Design the left side of a desk drawer that holds 5 kg. Datum: front end of the side, on the axis of its slide; x to the rear, y up.

- The drawer front closes the end at x = 0. Its cam bolts enter at y = -18 and 24, 6 behind the side's inner face, with heads 34 deep for 12 mm cam locks.
- The drawer back, 12 thick, is centred at x = 338. Its ends have pilots for 3.5 x 35 screws at y = -18 and 24.
- The drawer bottom, 4 thick, enters the inner face 5.5 deep at y = -32.
- A slide rail, 26 high, is fitted to the outer face along y = 0 before the drawer is built. It has holes at x = 38, 166 and 294 for 3 x 10 screws through a 1.5 web. Nothing may foul it.
- The case opening reaches from y = -61 to 61.
- The side carries about 40 N.
- Two per desk, 6,000 a year.

With cam bolts 6 mm behind the face, 12 mm board puts the end bores in the middle of the thickness. I use MDF, 350 x 85, routed and lacquered, with edges rounded to 1 mm.

The cam pockets are 12 across and 9.5 deep from the inside, leaving 2.5 mm of skin. The lower pocket ends 5.7 mm above the groove for the drawer bottom. That groove is 6 deep and 4.5 wide, and runs the full length, so one straight pass cuts it.

The outer face has to stay clear for the rail. The screws into the drawer back are countersunk there, with heads 7 across. At 18 below the axis the lower head passes the rail's edge by 1.5 mm. The three rail pilots are 2 across and 9 deep, for screws that reach 8.5, so the points stay inside the board.

CAD program (CadQuery, mm):

```python
"""Left drawer side. Here x = 0 is at mid-length, so the brief's datum, the front end, is at x = -175. The inner face is at z = 0."""

import cadquery as cq

EDGE_R = 1
GAP = 2
FIRST_HOLES = (36, 164, 292)
BOX_L, BOX_H, BOX_T, BOX_BACK_AT = 350, 85, 12, 338
FLOOR_T, FLOOR_LEVEL, JOINT_LEVELS = 4, -32, (-18, 24)
GROOVE_DEPTH = 6
GROOVE_PLAY = 0.5
SMALL_CAM_D, SMALL_CAM_DEPTH, SMALL_CAM_BORE = 12, 9.5, 7
CAM_EDGE = 34
PILOT = {3: 2, 3.5: 2.5, 4: 2.8}  # drills for wood screws
BOX_SCREW_D = 3.5
RUNNER_SCREW_D = 3
RAIL_SCREW_L = 10
BOX_SIDE_GROOVE = (0, FLOOR_LEVEL, BOX_L, FLOOR_T + GROOVE_PLAY)

nose = -BOX_L / 2
top = cq.Workplane("XY")
end = cq.Workplane("YZ", origin=(nose, 0, -BOX_T / 2))
# seen from below, y runs the other way
underside = cq.Workplane(cq.Plane(origin=(0, 0, -BOX_T), xDir=(1, 0, 0), normal=(0, 0, -1)))

side = (
    cq.Workplane("XY", origin=(0, 0, -BOX_T))
    .box(BOX_L, BOX_H, BOX_T, centered=(True, True, False))
    .edges()
    .fillet(EDGE_R)
)

x, y, length, width = BOX_SIDE_GROOVE
side = (
    side.copyWorkplane(top)
    .center(x, y)
    .slot2D(length + width, width)
    .cutBlind(-GROOVE_DEPTH)
)

side = (
    side.copyWorkplane(top)
    .pushPoints([(nose + CAM_EDGE, y) for y in JOINT_LEVELS])
    .hole(SMALL_CAM_D, SMALL_CAM_DEPTH)
    .copyWorkplane(end)
    .pushPoints([(y, 0) for y in JOINT_LEVELS])
    .circle(SMALL_CAM_BORE / 2)
    .cutBlind(CAM_EDGE)
    .copyWorkplane(underside)
    .pushPoints([(nose + GAP + x, 0) for x in FIRST_HOLES])
    .hole(PILOT[RUNNER_SCREW_D], RAIL_SCREW_L - 1)
    .copyWorkplane(underside)
    .pushPoints([(nose + BOX_BACK_AT, -y) for y in JOINT_LEVELS])
    .cskHole(BOX_SCREW_D + 0.5, 2 * BOX_SCREW_D, 90)
)

result = side
```
